Three such shafts drive the discs of a cycloidal reducer. Heights are from the plane between the discs.

- Two discs, centred at +7.5 and -7.5, orbit 1.6 mm off the axis, half a turn apart. Their 40 mm bores run on caged 5 mm rollers, 0.002 play, directly on the shaft, with about 6.6 kN each.
- Tapered bearings of 20 bore sit from 17 to 32 at both ends, behind 2 mm washers. Each takes up to 4.7 kN.
- A gear with a 20 x 14 x 1.25 involute spline sits from +39 to +46, held by a 20 mm circlip at +45.5. It brings 11 N m and must have no play. A spacer of 19.9 bore fills +32 to +39.
- All loads rise fivefold momentarily.
- Room ends at +54.5 and -38.
- The gear must be set in phase with the upper disc.
- 30,000 a year.

The rollers need a raceway as hard as a bearing's, while the shaft must stay tough, so it is forged in 16MnCr5, carburised except on the spline, and ground. The eccentrics are 29.998 mm: the disc's bore less two rollers and the play.

A 2 mm waist between the eccentrics and a 1 mm relief at each shoulder let the grinding wheel run out. The relief, 19 mm in diameter, is the weakest section. 4.7 kN at 10 mm bends it to about 70 MPa, or 350 momentarily.

The journals are 20.02 for a press fit. The spline measures 19.75 over its tips, so the front bearing passes over it, and its flanks are 0.01 tight in the gear. Its teeth start 1 mm below the gear and centre the spacer. Between spline and journal an 8 mm neck gives the hob room to run out. A 3 mm hole in the rear end lies in line with the upper eccentric and one spline tooth, for phasing.

The part in CadQuery (millimetres):

```python
"""Crankshaft."""

from math import acos, cos, degrees, pi, radians, sin, tan
import cadquery as cq

HEIGHT = 92.5
BACK_Z = -38  # the end plate's back face
FACE_Z = BACK_Z + HEIGHT  # the output face
EDGE = 0.5  # usual chamfer
THROW = 1.6  # shortening factor 0.753
RING_W = 30  # width of the pin ring
TAPER_BORE = 20
TAPER_W = 15
DISC_BORE = 40
ROLLER_D = 5
ROLLER_PLAY = 0.002  # held by the rollers' grade
ECCENTRIC_D = DISC_BORE - 2 * ROLLER_D - ROLLER_PLAY
WASHER_T = 2
CONE_Z = RING_W / 2 + WASHER_T
CUP_Z = CONE_Z + TAPER_W
DRILL_POINT = 140
MODULE, PRESSURE_ANGLE = 1.25, 20
TIP_EDGE = 0.3  # chamfer at the ends of gear and spline teeth
GEAR_T = 7
GEAR_Z = FACE_Z - 8.5 - GEAR_T  # its underside
RECESS_DEPTH = 0.5
SPLINE_TEETH, SPLINE_SHIFT = 14, 0.8  # JIS D 2001 20 x 14 x 1.25
SPLINE_TIP_D, SPLINE_ROOT_D = 19.75, 17
SPLINE_PRESS = 0.01
INDEX_D, INDEX_R, INDEX_DEPTH = 3, 6, 3  # H7 timing hole in the crank's rear end, in line with the upper eccentric
CRANK_TOP_Z = FACE_Z - 4
JOURNAL_D = TAPER_BORE + 0.02  # n5
RELIEF_D, RELIEF_W = 19, 1  # round grinding relief at each shoulder
WAIST_D, WAIST_W = 24.5, 2  # and between the eccentrics
GEAR_GROOVE_D = 19
GEAR_GROOVE_W = 1.3
HUB_TOP_Z = GEAR_Z + GEAR_T - RECESS_DEPTH
SPLINE_Z = GEAR_Z - 1  # the teeth reach below the gear and centre its spacer
NECK_D, NECK_Z = 16.8, CUP_Z - 2  # a 46 hob rises to the journal's diameter in 8.2, at its chamfer
CENTRE_PILOT_D, CENTRE_CONE_D, CENTRE_GUARD_D, CENTRE_DEPTH = 2, 4.25, 6.3, 4.5  # DIN 332 B2


def polar(radius, angle):
    return radius * cos(radians(angle)), radius * sin(radians(angle))


def round_piece(*corners):
    """A round piece about Z, from the corners (diameter, z) of its half section."""
    section = cq.Workplane("XZ").polyline([(d / 2, z) for d, z in corners]).close()
    return section.revolve(360, (0, 0), (0, 1))


def blind_hole(d, depth, sink_d):
    """A countersunk hole down from z = 0 that ends in the drill's point."""
    tip = -depth - d / 2 / tan(radians(DRILL_POINT / 2))
    return round_piece((0, 0), (sink_d, 0), (d, (d - sink_d) / 2), (d, -depth), (0, tip))


def involute_flank(teeth, shift, thinning, root_d, tip_d, steps=12):
    """A tooth's flank from root to tip, each point as (radius, angle from the tooth's middle)."""
    alpha = radians(PRESSURE_ANGLE)
    base_r = MODULE * teeth / 2 * cos(alpha)
    at_base = (pi / 2 + 2 * shift * tan(alpha) - thinning / MODULE) / teeth + tan(alpha) - alpha
    radii = [(root_d + (tip_d - root_d) * k / steps) / 2 for k in range(steps + 1)]
    return [(r, degrees(at_base - tan(acos(base_r / r)) + acos(base_r / r))) for r in radii]


SPLINE_FLANK = involute_flank(SPLINE_TEETH, SPLINE_SHIFT, -SPLINE_PRESS, SPLINE_ROOT_D, SPLINE_TIP_D)


def toothed_outline(plan, teeth, flank):
    """A gear or spline in plan, drawn on the given workplane."""
    pitch = 360 / teeth
    (root_r, root_angle), tip_r = flank[0], flank[-1][0]
    outline = plan.moveTo(*polar(root_r, -root_angle))
    for tooth in range(teeth):
        middle = tooth * pitch
        rising = [polar(r, middle - a) for r, a in flank]
        falling = [polar(r, middle + a) for r, a in reversed(flank)]
        outline = (
            outline.spline(rising[1:], includeCurrent=True)
            .threePointArc(polar(tip_r, middle), falling[0])
            .spline(falling[1:], includeCurrent=True)
            .threePointArc(polar(root_r, middle + pitch / 2), polar(root_r, middle + pitch - root_angle))
        )
    return outline.close()


guard = (CENTRE_GUARD_D - CENTRE_CONE_D) / 2 / tan(radians(60))
cone = guard + (CENTRE_CONE_D - CENTRE_PILOT_D) / 2 / tan(radians(30))
point = CENTRE_DEPTH + CENTRE_PILOT_D / 2 / tan(radians(59))

crank = round_piece(
    (0, -CUP_Z), (JOURNAL_D - 2 * EDGE, -CUP_Z), (JOURNAL_D, -CUP_Z + EDGE),
    (JOURNAL_D, NECK_Z - EDGE), (JOURNAL_D - 2 * EDGE, NECK_Z), (NECK_D, NECK_Z),
    (NECK_D, SPLINE_Z), (0, SPLINE_Z),
)

# Two eccentrics, half a turn apart, are the rollers' inner raceways
for way, rim in ((1, ">Z"), (-1, "<Z")):
    eccentric = (
        cq.Workplane("XY", origin=(way * THROW, 0, 0))
        .circle(ECCENTRIC_D / 2)
        .extrude(way * RING_W / 2)
        .faces(rim)
        .chamfer(EDGE)
    )
    crank = crank.union(eccentric)

for d, width, z in (
    (WAIST_D, WAIST_W, 0),
    (RELIEF_D, RELIEF_W, (RING_W + RELIEF_W) / 2),
    (RELIEF_D, RELIEF_W, -(RING_W + RELIEF_W) / 2),
):
    groove = (
        cq.Workplane("XZ")
        .pushPoints([((d + ECCENTRIC_D) / 2, z)])
        .slot2D(ECCENTRIC_D, width)
        .revolve(360, (0, 0), (0, 1))
    )
    crank = crank.cut(groove)

spline = toothed_outline(cq.Workplane("XY", origin=(0, 0, SPLINE_Z)), SPLINE_TEETH, SPLINE_FLANK)
crank = crank.union(spline.extrude(CRANK_TOP_Z - SPLINE_Z))
crank = crank.cut(round_piece(
    (SPLINE_TIP_D - 2 * TIP_EDGE, CRANK_TOP_Z),
    (SPLINE_TIP_D + 2 * TIP_EDGE, CRANK_TOP_Z),
    (SPLINE_TIP_D + 2 * TIP_EDGE, CRANK_TOP_Z - 2 * TIP_EDGE),
))

# The timing hole marks the upper eccentric and the spline tooth in line with it
crank = crank.cut(
    blind_hole(INDEX_D, INDEX_DEPTH, INDEX_D + 2 * TIP_EDGE)
    .rotate((0, 0, 0), (1, 0, 0), 180)
    .translate((INDEX_R, 0, -CUP_Z))
)

# Circlip groove above the gear
crank = crank.cut(
    cq.Workplane("XY", origin=(0, 0, HUB_TOP_Z))
    .circle(SPLINE_TIP_D)
    .circle(GEAR_GROOVE_D / 2)
    .extrude(GEAR_GROOVE_W)
)

for end, way in ((CRANK_TOP_Z, -1), (-CUP_Z, 1)):
    centre = ((0, 0), (CENTRE_GUARD_D, 0), (CENTRE_CONE_D, guard), (CENTRE_PILOT_D, cone),
              (CENTRE_PILOT_D, CENTRE_DEPTH), (0, point))
    crank = crank.cut(round_piece(*[(d, end + way * depth) for d, depth in centre]))

result = crank
```
